Job: fill the space between a pouch battery and the circuit board above it in a toy quadcopter, join the two, and keep the board pressed upward into its connector. One per craft, 100,000 craft a year.

Positions in mm, from the floor under the craft's middle:
- Battery: top at z = 9.45, x = −8.5 to 8.5, y = −11 to 14. Soft, up to 0.5 thicker than nominal.
- Board: underside at z = 12.4, rear edge at y = 12.5.
- Connector: on the board's upper side, centred at x = 7.5, y = 2.5.
- Keep clear: a card socket with its own cushion hangs under the board, x = −10.3 to 2, y = −3.5 to 10.
- The craft gets dropped from 1.5 m; the battery weighs 4.3 g.

The card socket takes the middle and one side of the space, so what remains is an L. One leg runs across the front, from y = −9.5 to −4.5. The other runs back along the connector's side to y = 11.5, 1 mm short of the board's edge. Both are 5 mm wide. They pass the socket's cushion with 1.0 and 0.5 mm to spare.

The gap is 2.95 mm. Foam 4 mm thick is squeezed by about a quarter there, so it pushes the board up toward the connector and still gives way to a thicker battery. The long leg reaches x = 7.5, under the connector's middle, where the push is wanted. Adhesive on both faces joins battery and board.

One L is placed in one go, where two strips would need two. It is cut on a steel-rule die, with 1 mm radii at all corners, the inner one included, where a sharp notch would start a tear.

The model, in FreeCAD:

```python
"""Cell pad, before it is squeezed. x and y are the craft's; z = 0 is the pad's underside, which lies on the battery."""

import FreeCAD as App
import Part
from FreeCAD import Vector

RECORDER_REAR = 12.5
CELL_PAD_T = 4
PAD_R = 1
PAD_HALF, PAD_FRONT, PAD_REAR, PAD_LEG = 7.5, -9.5, 13, 5
FOAM_PAD = [(-PAD_HALF, PAD_FRONT), (PAD_HALF, PAD_FRONT), (PAD_HALF, PAD_REAR), (-PAD_HALF, PAD_REAR)]
CELL_PAD = [*FOAM_PAD[:2], (PAD_HALF, RECORDER_REAR - 1), (PAD_HALF - PAD_LEG, RECORDER_REAR - 1), (PAD_HALF - PAD_LEG, PAD_FRONT + PAD_LEG), (-PAD_HALF, PAD_FRONT + PAD_LEG)]  # an L round the card socket
corners = CELL_PAD
thickness = CELL_PAD_T

outline = Part.makePolygon([Vector(x, y, 0) for x, y in corners + corners[:1]])
pad = Part.Face(outline).extrude(Vector(0, 0, thickness))
upright = [e for e in pad.Edges if abs(e.CenterOfMass.z - thickness / 2) < 1e-6]
pad = pad.makeFillet(PAD_R, upright)

result = pad
Part.show(result)
```
